- Fills the gap between a drive slider and the underside of a table that is already carried by two outer rails.
- The gap is 1 mm nominally and differs from machine to machine. It must be filled within 0.01 mm, or the slider's own rail and the outer rails load each other.
- Datum: the slider's centre line. Its flat top runs from 20.5 to 38 mm off that line, on each side.
- On each side, two M4 screws pass from the table into the slider, 25 mm off the line and 45 mm apart along it.
- The joint passes 400 N of peak thrust along the axis, shared by both sides.
- Dry laboratory; 20 a year.

The thickness can only be known once the machine stands, so this piece is made to be fitted. It is laser-cut from stainless sheet, left oversize in thickness, and ground to the gap measured on its own machine. Stainless takes grinding to 0.01 mm and needs no coating, which would upset the size.

The slider's top begins 4.5 mm inside the screws, so the strip is 9 mm wide, centred on them and flush with that edge. It is 57 mm long, 6 mm past each hole centre. The two 4.5 mm holes clear the M4 screws.

The thrust goes through by friction. Four screws at about 2.5 kN each, with a low friction of 0.1, hold 1 kN against 400 N. The shim itself is only squeezed.

CAD program (FreeCAD, mm):

```python
"""Narrow shim."""

import FreeCAD as App
import Part
from FreeCAD import Vector

SHIM_T = 1
CLEAR = {3: 3.4, 4: 4.5, 5: 5.5, 6: 6.6, 8: 9}


def both(v):
    return (-v, v)


def slab(xs, ys, r):
    """A rectangle between two values on each axis, with corners of radius r."""
    x0, x1 = xs
    y0, y1 = ys
    up = Vector(0, 0, 1)
    return Part.Face(Part.Wire([
        Part.makeLine(Vector(x0 + r, y0, 0), Vector(x1 - r, y0, 0)),
        Part.makeCircle(r, Vector(x1 - r, y0 + r, 0), up, 270, 360),
        Part.makeLine(Vector(x1, y0 + r, 0), Vector(x1, y1 - r, 0)),
        Part.makeCircle(r, Vector(x1 - r, y1 - r, 0), up, 0, 90),
        Part.makeLine(Vector(x1 - r, y1, 0), Vector(x0 + r, y1, 0)),
        Part.makeCircle(r, Vector(x0 + r, y1 - r, 0), up, 90, 180),
        Part.makeLine(Vector(x0, y1 - r, 0), Vector(x0, y0 + r, 0)),
        Part.makeCircle(r, Vector(x0 + r, y0 + r, 0), up, 180, 270),
    ]))


SEAT_ALONG = both(22.5)


def shim_flat():
    """Ground to the gap between the drive slider and the underside of the table, within 0.01, so that inner and outer rails do not fight.
    The origin is midway between the two screws, 25 off the slider's centre line; x runs along that line."""
    flat = slab(both(SEAT_ALONG[1] + 6), both(4.5), 1)
    for x in SEAT_ALONG:
        hole = Part.Face(Part.Wire(Part.makeCircle(CLEAR[4] / 2, Vector(x, 0, 0))))
        flat = flat.cut(hole)
    return flat.Faces[0]


flat = shim_flat()
thickness = SHIM_T

result = flat.extrude(Vector(0, 0, thickness))
Part.show(result)
```
